This part closes the rear of a shoulder actuator, and in half of the units it also carries the far side of the arm.

Origin: the actuator's rear flange face, rearward positive. A spigot of 47.96 mm diameter stands 2 mm out of it. Three M2.5 screws enter on a 53.5 mm circle, at 60°, 180° and 300°. Inside, a round circuit board of 46 mm has its middle at 10.8, with room kept for its parts up to 20.6. Its sockets face the 0° side and must be plugged with the unit closed.

A 12 × 21 × 5 mm ball bearing sits on the axis from 22.6 to 27.6. It takes 150 N sideways when the loaded arm is held level. The arm's own parts begin at 29 within a 38 mm diameter, and at 34 outside it. In the other units a cable leaves through that same hole.

The closed actuator is pushed rear first through a 59 mm bore at assembly, up to its 73 mm front flange. 240 a year.

A cover that holds a bearing has to be true to the motor's axis, so I turn it from 6061 aluminium. The outside and the 21 mm bearing seat are cut in one setting, then the 48 mm bore that fits over the spigot.

The outside is 58.8 mm, which passes the 59 mm bore. That leaves a 5.4 mm wall, thick enough for the three 2.9 mm screw holes to run its full length. The screws clamp the cover from the rear, so it needs no flange.

The end is 7 mm thick: 5 for the bearing and a 2 mm lip with an 18 mm opening, which the cable uses where there is no bearing. It stops at 27.6, short of the arm. The screw heads stand 2.5 mm higher, to 30.1; they pass 5.5 mm outside the arm's 38 mm boss and 3.9 mm short of the rest. A 12 mm wide window milled across one side exposes the sockets. The ring stays whole on the other side and carries the 150 N.

CAD program (OpenSCAD, mm):

```openscad
// Arm cover. Also seats the bearing of the upper arm's rear cheek.
// z = 0 is the actuator's output face and rearward is -z; the rear flange face, from which the brief measures, lies at z = -50.

$fn = 96;
eps = 0.01;

CLEAR = 2.9;  // ISO 273 clearance hole for M2.5
LEAD_IN = 0.5;

// bore, outside, width, inner ring
BEARING_6802 = [15, 24, 5, 17.9];
BEARING_6801 = [12, 21, 5, 14.9];
SPACER_H = 8;
BOARD_T = 1.6;

// Arm actuator
ring = 20;
barrel_d = 59;
stator_d = 48;
stator_length = 15;
brake = 0;
register = 48;
window = [12, 20];  // width, floor

wall = ring + 1 + BEARING_6802[2];
stator = wall + 2;
cap = stator + stator_length + 3 + BEARING_6802[2] + 1;
encoder = cap + brake;
board = encoder + SPACER_H;
room = board + BOARD_T + 9;
port = -board - BOARD_T / 2;

ARM_COVER_END = 7;
seat = BEARING_6801[1];
width = BEARING_6801[2];
front = 2 - cap;
end = -room - ARM_COVER_END;

module shell() {
    outer = barrel_d / 2 - 0.1;
    rotate_extrude()
        polygon([
            [register / 2, front - LEAD_IN],
            [register / 2 + LEAD_IN, front],
            [outer, front],
            [outer, end + LEAD_IN],
            [outer - LEAD_IN, end],
            [seat / 2 + LEAD_IN, end],
            [seat / 2, end + LEAD_IN],
            [seat / 2, end + width],
            [seat / 2 - 1.5, end + width],
            [seat / 2 - 1.5, -room],
            [register / 2, -room]
        ]);
}

module cover_holes() {
    for (k = [0:2])
        rotate([0, 0, 60 + 120 * k])
            translate([(barrel_d + stator_d) / 4, 0, end - eps])
                cylinder(d = CLEAR, h = front - end + 2 * eps);
}

// Milled across the cover's side: the bus sockets stand in it, and are plugged from outside when the drive is shut and mounted.
module plug_window() {
    translate([window[1], -barrel_d, port - window[0] / 2])
        cube([barrel_d - window[1], 2 * barrel_d, window[0]]);
}

difference() {
    shell();
    cover_holes();
    plug_window();
}
```
